- Double gear in the middle of a small 34:1 gearbox: a slow wheel takes the drive in, a pinion passes it on. It turns freely on a fixed steel pin, 1.97 mm across.
- Datum: the end face of the gear behind it on the same pin. A spacer begins at 4.9 mm; 0.1 mm of float is wanted at each end.
- Driven by a pinion of 14 teeth, module 0.3, 20 degrees, shift +0.4, 6.7 mm away, free from -0.6 to 2.2 mm. The ratio here is 31:14.
- Drives a 24-tooth wheel, module 0.35, also 6.7 mm away, lying from 2.3 to 4.7 mm. The ratio here is 24:13.
- Stall: 0.41 N m, rare and short. Running: up to about 1,200 rpm, greased.
- 200,000 a year.

The ratios set 31 teeth on the wheel and 13 on the pinion. In a stall the wheel takes 0.41 / 0.0046 = 89 N and the pinion 0.41 / 0.00235 = 174 N, so this is a steel gear, case-hardened.

The wheel is 1.6 mm wide and ends 0.6 mm short of the 24-tooth wheel, which passes in front of it. The pinion runs the whole 4.7 mm length, so it covers its mate's full face. Both are one piece with no groove between them. A hob would need room to run out there, so I have it metal injection moulded, and at 200,000 a year the mould pays. Moulding also gives each tooth gap the full round root that is drawn, which eases the stress at the root.

A profile shift of +0.5 lifts the pinion's root circle. That leaves 1.0 mm of rim round the 2 mm bore, 1.4 tooth depths. The bore is reamed before hardening, and has a 0.2 mm lead-in at the wheel's end.

The model, in CadQuery:

```python
"""Third cluster, the double gear; z = 0 is the wheel's end face, 0.1 mm in front of the brief's datum."""

import cadquery as cq
from math import acos, cos, degrees, hypot, pi, radians, sin, tan

LEAD_IN = 0.2
PLATE_T = 4.5
SLEEVE_L = 12
FRONT_PLATE_Z = PLATE_T + SLEEVE_L
REAR_FLOOR = 3.7  # the rear plate is dished, and the first wheel runs in the dish
PRESSURE_ANGLE, THINNING = 20, 0.03  # each tooth is thinned for backlash
MODULES = (0.3, 0.35, 0.3, 0.35, 0.4)  # of the five meshes, from the motor on
PINIONS, WHEELS = (13, 13, 14, 13, 12), (32, 24, 31, 24, 22)  # teeth: 34.06 to 1
SHIFTS = (0.4, 0.5, 0.4, 0.5, 0.5)  # of the pinions; each cluster keeps a rim of 1.2 tooth depths round its bore
TIP_TRIM = 0.03  # off the pinions' tips, so that their lands are wider than twice the hard case
ROOT_RELIEF = 0.1  # modules: the root's fillet starts so far under the form circle of the ISO 53 rack, clear of the mate's tip
FACES = (1, 1, 1.6, 2.4, 3.7)  # the wheels' widths grow with their torque
PIN_RADII, PIN_SPACING = (6.7, 7), 6.7  # both pins from the axis, and from each other
WHEEL_GAPS = (0.6, 0.7, 0.6, 0.5)  # 0.2 of each is left when the wheels float and tilt toward each other
GEAR_FLOAT = 0.1  # each pin's stack floats three times as far
PAD_H = 0.2
PIN_D = 2
CENTRES = (PIN_RADII[0], PIN_SPACING, PIN_SPACING, PIN_SPACING, PIN_RADII[1])
WHEEL_Z = [REAR_FLOOR + PAD_H + GEAR_FLOAT + sum(FACES[:k]) + sum(WHEEL_GAPS[:k]) for k in range(len(FACES))]
FRONT_PAD_Z = FRONT_PLATE_Z - PAD_H
CLUSTER_END = [WHEEL_Z[2] - GEAR_FLOAT, WHEEL_Z[3] - GEAR_FLOAT, WHEEL_Z[3] + FACES[3] + GEAR_FLOAT, FRONT_PAD_Z - GEAR_FLOAT]


def polar(r, angle):
    return r * cos(radians(angle)), r * sin(radians(angle))


def involute(angle):
    return tan(angle) - angle


def mesh(k):
    """Pinion and wheel. The wheel's shift makes up the centre distance, and each tip clears its mate's root by a quarter module."""
    module, counts, alpha = MODULES[k], (PINIONS[k], WHEELS[k]), radians(PRESSURE_ANGLE)
    working = acos(module * sum(counts) / 2 * cos(alpha) / CENTRES[k])
    shifts = (SHIFTS[k], sum(counts) * (involute(working) - involute(alpha)) / (2 * tan(alpha)) - SHIFTS[k])
    roots = [module * (count / 2 + shift - 1.25) for count, shift in zip(counts, shifts)]
    tips = (CENTRES[k] - roots[1] - module / 4 - TIP_TRIM, CENTRES[k] - roots[0] - module / 4)
    return [(module, *gear) for gear in zip(counts, shifts, roots, tips)]


PINION_TEETH, WHEEL_TEETH = zip(*[mesh(k) for k in range(len(WHEELS))])


def gear_outline(teeth):
    """Involute spur teeth with full round roots; the first points along +x."""
    module, count, shift, root, tip = teeth
    alpha, pitch, step = radians(PRESSURE_ANGLE), module * count / 2, 360 / count
    base = pitch * cos(alpha)
    form = hypot(base, pitch * sin(alpha) - module * (1 - shift) / sin(alpha))
    foot = form - ROOT_RELIEF * module
    thickness = module * (pi / 2 + 2 * shift * tan(alpha)) - THINNING
    start = max(base, foot)
    radii = [start + (tip - start) * (k / 5) ** 1.5 for k in range(6)]

    def half_angle(r):
        return degrees(thickness / (2 * pitch) + involute(alpha) - involute(acos(min(base / r, 1))))

    down = (foot, foot - 4 / 3 * (foot - root))
    outline = cq.Workplane("XY").moveTo(*polar(foot, -half_angle(foot)))
    for k in range(count):
        middle = step * k
        rising = [polar(r, middle - half_angle(r)) for r in radii]
        falling = [polar(r, middle + half_angle(r)) for r in reversed(radii)]
        gap = [polar(r, middle + half_angle(r)) for r in down]
        gap += [polar(r, middle + step - half_angle(r)) for r in reversed(down)]
        if foot < base:
            outline = outline.lineTo(*rising[0])
        outline = (
            outline.spline(rising[1:], includeCurrent=True)
            .threePointArc(polar(tip, middle), falling[0])
            .spline(falling[1:], includeCurrent=True)
        )
        if foot < base:
            outline = outline.lineTo(*gap[0])
        outline = outline.bezier(gap[1:], includeCurrent=True)
    return outline.close()


k = 2
stock = 0

length, bore, mouth = CLUSTER_END[k] - WHEEL_Z[k], (PIN_D - stock) / 2, PIN_D / 2 + LEAD_IN
pin_hole = (
    cq.Workplane("XZ")
    .polyline([(0, 0), (mouth, 0), (bore, mouth - bore), (bore, length), (0, length)])
    .close()
    .revolve(360, (0, 0, 0), (0, 1, 0))
)
cluster = (
    gear_outline(WHEEL_TEETH[k])
    .extrude(FACES[k])
    .union(gear_outline(PINION_TEETH[k + 1]).extrude(length))
    .cut(pin_hole)
)

result = cluster
```
